A quick coupler at the end of a robot arm has two outer side plates that carry its arm pins. This is one of them; 120 a year.

Datum: the arm's main pin, x toward the link pin, y away from the tool, in mm.
- 40 mm pins at (0, 0) and (200, 0). A boss 84 mm across is welded outside at each.
- A 20 mm hook plate is welded to the inner face. It spans about x = 20 to 331 and holds the tool.
- The latch's pivot at (266, -39) ends just outside the hook plate, with a 34 mm washer and an M10 button head, together 9 mm high.
- A safety pin at (302, -42) has a head 20 mm across and 4 mm high on the hook plate's outer face.
- Neither head may stand out where rubble can shear it.
- The tool bracket's ears lie in this plate's plane, below y = -120.
- The link pushes with up to 75 kN, shared by two plates.

The plate hands the link's push to the hooks and shields what sits on them. It is laser-cut from 15 mm S355, which welds well to bosses and hook.

The thickness comes from the heads: the latch pivot's stack is 9 mm high, so 15 mm sinks it completely. A 38 mm window clears its 34 mm washer, and a 21 mm window takes the safety pin's head.

Between the two arm pins the plate is about 129 mm deep. One plate's 37.5 kN at 95 mm from there gives 3.6 kN m, or some 86 MPa, before the hook plate helps.

Round ends of 56 and 57 mm radius surround the pin holes, wide enough to weld the 84 mm bosses all round. The lower edge stays above y = -98, clear of the tool's ears. The 40 mm holes, drawn finished, are cut with the outline at 37 mm and bored in line to 40 H7 after welding, since weld shrinkage would otherwise tilt the pins.

CAD program (build123d, mm):

```python
"""Coupler side."""

import math
from build123d import *

PIN = 40
COUPLER_T = 15
COUPLER_L = 200
COUPLER_BELT = [(0, 0, 56), (8, -91, 6), (50, -107, -30), (119, -41, 50), (201, -114, -50), (264, -31, 50), (329, -59, 6), (311, -24, 6), (COUPLER_L, 0, 57), (105, 240, -200)]
LATCH_PIVOT = (266, -39)
LATCH_WINDOW = 38
SAFETY_AT = (302, -42)
SAFETY_WINDOW = 21


def belt(circles, inset=0):
    """The face inside a belt that runs anticlockwise round circles; a negative radius is a hollow, none a corner."""
    circles = [(Vector(*c[:2]), c[2] - inset if len(c) > 2 else 0) for c in circles]
    runs, edges = [], []
    for (a, ra), (b, rb) in zip(circles, circles[1:] + circles[:1]):
        way = (b - a).normalized().rotate(Axis.Z, math.degrees(math.asin((ra - rb) / (b - a).length)))
        out = Vector(way.Y, -way.X)
        runs.append((a + out * ra, b + out * rb, way))
    for (start, end, way), (following, _, _) in zip(runs, runs[1:] + runs[:1]):
        edges.append(Edge.make_line(start, end))
        if (following - end).length > 1e-6:
            edges.append(Edge.make_tangent_arc(end, way, following))
    face = Face(Wire(edges))
    return face if face.normal_at().Z > 0 else -face


def holes(d, spots, plane=Plane.XY, depth=None):
    """Through holes, or blind ones that go from the plane against its normal."""
    with Locations(*[plane.location * Pos(*spot) for spot in spots]):
        Cylinder(d / 2, depth or 4000, align=(Align.CENTER, Align.CENTER, Align.MAX if depth else Align.CENTER), mode=Mode.SUBTRACT)


with BuildPart() as part:
    extrude(belt(COUPLER_BELT), COUPLER_T)
    holes(PIN, [(0, 0), (COUPLER_L, 0)])
    holes(LATCH_WINDOW, [LATCH_PIVOT])
    holes(SAFETY_WINDOW, [SAFETY_AT])

result = part.part
```
